This part carries a tilting touchscreen above an instrument's housing. Datum: the supporting wall's rear face, on the neck's centreline, at the lower screws' height.

- Wall: M3 screws come from the front at x ±24, heights 0 and 19
- Hinge: M4 screws come from the rear at x ±12.5, height 130.5; its axis is 7.5 behind the wall's face at height 143
- The display's flat back passes 5.5 from that axis, on the screen side; it must stop at 33° and 63° from the bench
- Cable clips: M3 from the rear at x 15, heights 41 and 114; a stuck-on connector, 14 x 16, at x 23, height 98
- Between heights 84 and 91 it passes an opening 70 wide that reaches 19.5 behind the wall's face
- A cable runs 17 below the datum
- Load: 25 N square to the screen, 3.6 N m at the upper wall screws
- 3,000 a year

The load bends a tall, narrow part, so I fold it into a channel. It is 2 mm mild steel, 68 mm wide with sides 18 mm deep, and just passes the housing's opening. At the upper wall screws the push gives about 10 MPa. A flat plate of the same width would have a hundredth of the stiffness, and the screen would shake at every touch.

The channel's own edges are the tilt stops, so no further parts are needed. The web ends where the display's back meets it at 63°. The two sides rise higher, and their tops are cut at 33° to meet it in the other direction.

The sheet is too thin for good threads. Its eight holes take clinch nuts, M3 for wall and clips and M4 for the hinge. All lie in the flat web, clear of the folds, so the laser cuts them to size with the blank, before folding. The flat web leaves room for the connector between the clips.

CAD program (FreeCAD, mm):

```python
"""Display neck, in the instrument's axes: X to the right as seen from the front, Y to the rear, Z up. The datum lies at (81, 166, 99)."""

import math
import FreeCAD as App
import Part
from FreeCAD import Vector

DISPLAY_X, PIVOT_Y, PIVOT_Z = 81, 173.5, 242
TILT, TILT_RANGE = 48, 15
HINGE_BARREL = 11
HINGE_PITCH = 25
HINGE_HOLES = (-HINGE_PITCH / 2, HINGE_PITCH / 2)
P_CLIP_REACH = 8
NECK_WAY = 104
NECK_CLIPS = [(NECK_WAY - P_CLIP_REACH, z) for z in (140, 213)]
NECK_W, NECK_FLANGE, NECK_FOOT = 68, 18, 88
PLATE = 2
CLINCH_D = 4.2
CLINCH_NUTS = {3: (CLINCH_D, 6.3, 1.5), 4: (5.4, 7.9, 2)}  # shank, body, height
BULKHEAD_Y = 164
BULKHEAD_BACK = BULKHEAD_Y + PLATE
NECK_SCREWS, BRACKET_SCREWS = ([(DISPLAY_X + x, z) for x in (-24, 24)] for z in (99, 118))


def tan(angle):
    return math.tan(math.radians(angle))


def about(middle, size):
    return middle - size / 2, middle + size / 2


def grown(span, by):
    return span[0] - by, span[1] + by


def pad(span, across, up):
    return Part.makeBox(across[1] - across[0], span[1] - span[0], up[1] - up[0], Vector(across[0], span[0], up[0]))


def holes(span, centres, d):
    return [Part.makeCylinder(d / 2, span[1] - span[0], Vector(x, span[0], z), Vector(0, 1, 0)) for x, z in centres]


def prism(span, corners):
    points = [Vector(span[0], y, z) for y, z in corners]
    outline = Part.makePolygon(points + points[:1])
    return Part.Face(outline).extrude(Vector(span[1] - span[0], 0, 0))


def bend(span, corner, inward, t):
    """A right-angle bend in sheet of thickness t: its outer corner, and the signs that point inside it."""
    centre = Vector(corner[0] + 2 * t * inward[0], corner[1] + 2 * t * inward[1], span[0])
    to_x, to_y = Vector(-inward[0], 0, 0), Vector(0, -inward[1], 0)
    middle = (to_x + to_y) * math.sqrt(0.5)
    outer = [centre + way * (2 * t) for way in (to_x, middle, to_y)]
    inner = [centre + way * t for way in (to_y, middle, to_x)]
    section = Part.Wire([
        Part.Arc(*outer).toShape(),
        Part.LineSegment(outer[2], inner[0]).toShape(),
        Part.Arc(*inner).toShape(),
        Part.LineSegment(inner[2], outer[0]).toShape(),
    ])
    return Part.Face(section).extrude(Vector(0, 0, span[1] - span[0]))


def neck_top(y, tilt):
    """Height at y of the display's back when it stands at that tilt: the neck's edges are its stops."""
    return PIVOT_Z + HINGE_BARREL / 2 / math.cos(math.radians(tilt)) + (y - PIVOT_Y) * tan(tilt)


def neck_hinge_holes():
    return [(DISPLAY_X + x, PIVOT_Z - HINGE_PITCH / 2) for x in HINGE_HOLES]


t, sides, faces = PLATE, about(DISPLAY_X, NECK_W), (BULKHEAD_BACK, BULKHEAD_BACK + PLATE)
heights, root, tip = (NECK_FOOT, neck_top(BULKHEAD_BACK, TILT + TILT_RANGE)), BULKHEAD_BACK + 2 * t, BULKHEAD_BACK + NECK_FLANGE
neck = pad(faces, grown(sides, -2 * t), heights)
for x, way in zip(sides, (1, -1)):
    neck = neck.fuse(bend(heights, (x, BULKHEAD_BACK), (way, 1), t))
    ear = [(y, neck_top(y, TILT - TILT_RANGE)) for y in (tip, root + 3)]
    neck = neck.fuse(prism((x, x + way * t), [(root, NECK_FOOT), (tip, NECK_FOOT), *ear, (root + 3, heights[1]), (root, heights[1])]))
neck = neck.removeSplitter()
neck = neck.cut(holes(faces, NECK_SCREWS + BRACKET_SCREWS + NECK_CLIPS, CLINCH_D))
neck = neck.cut(holes(faces, neck_hinge_holes(), CLINCH_NUTS[4][0]))

result = neck
Part.show(result)
```
